At each end of its stroke, a gripper's piston must stop softly: about 1 kg arrives at 195 mm/s, and air at 8 bar then holds it there with up to 1005 N. The stop is bonded into a flat recess in the piston set's face, 30 mm in diameter and 1 mm deep, and must stand 1 mm above it. It meets either a flat cap with a 14 mm hollow, or a cylinder floor with an opening 22.6 mm wide, both on the piston's axis; air enters outside the stop and has to reach the middle of the piston to start it again. The air may carry oil, the temperature runs from 5 to 60 °C, and 3200 are needed a year.

The blow itself is only 0.02 J, so a thin rubber ring is enough. The standing load decides its area. At 29.8 mm outside and 23 mm inside it has about 272 mm², which gives 3.7 MPa at 1005 N; that asks for a hard grade, 90 Shore A. Nitrile stands the oil.

The 23 mm hole clears the opening in the cylinder's floor, so the ring bears on whole metal there, and the same ring serves the cap end. It is 2 mm thick, half of it in the recess, which keeps it from spreading sideways.

A closed ring would seal against the end face and keep air from the middle of the piston, just when full force is wanted. A 3 mm gap lets it in. The flat shape, gap included, comes out of strip in one stroke of a steel-rule die.

The part in build123d (millimetres):

```python
"""Damper. An open ring: the gap lets air reach the middle of the piston at the end of its stroke."""

from build123d import *

DAMPER_D = 30
DAMPER_BORE = 23
DAMPER_T = 2
DAMPER_VENT = 3
DAMPER_PLAY = 0.2

with BuildPart() as damper:
    with BuildSketch():
        Circle((DAMPER_D - DAMPER_PLAY) / 2)
        Circle(DAMPER_BORE / 2, mode=Mode.SUBTRACT)
        Rectangle(DAMPER_D, DAMPER_VENT, align=(Align.MIN, Align.CENTER), mode=Mode.SUBTRACT)
    extrude(amount=DAMPER_T)

result = damper.part
```
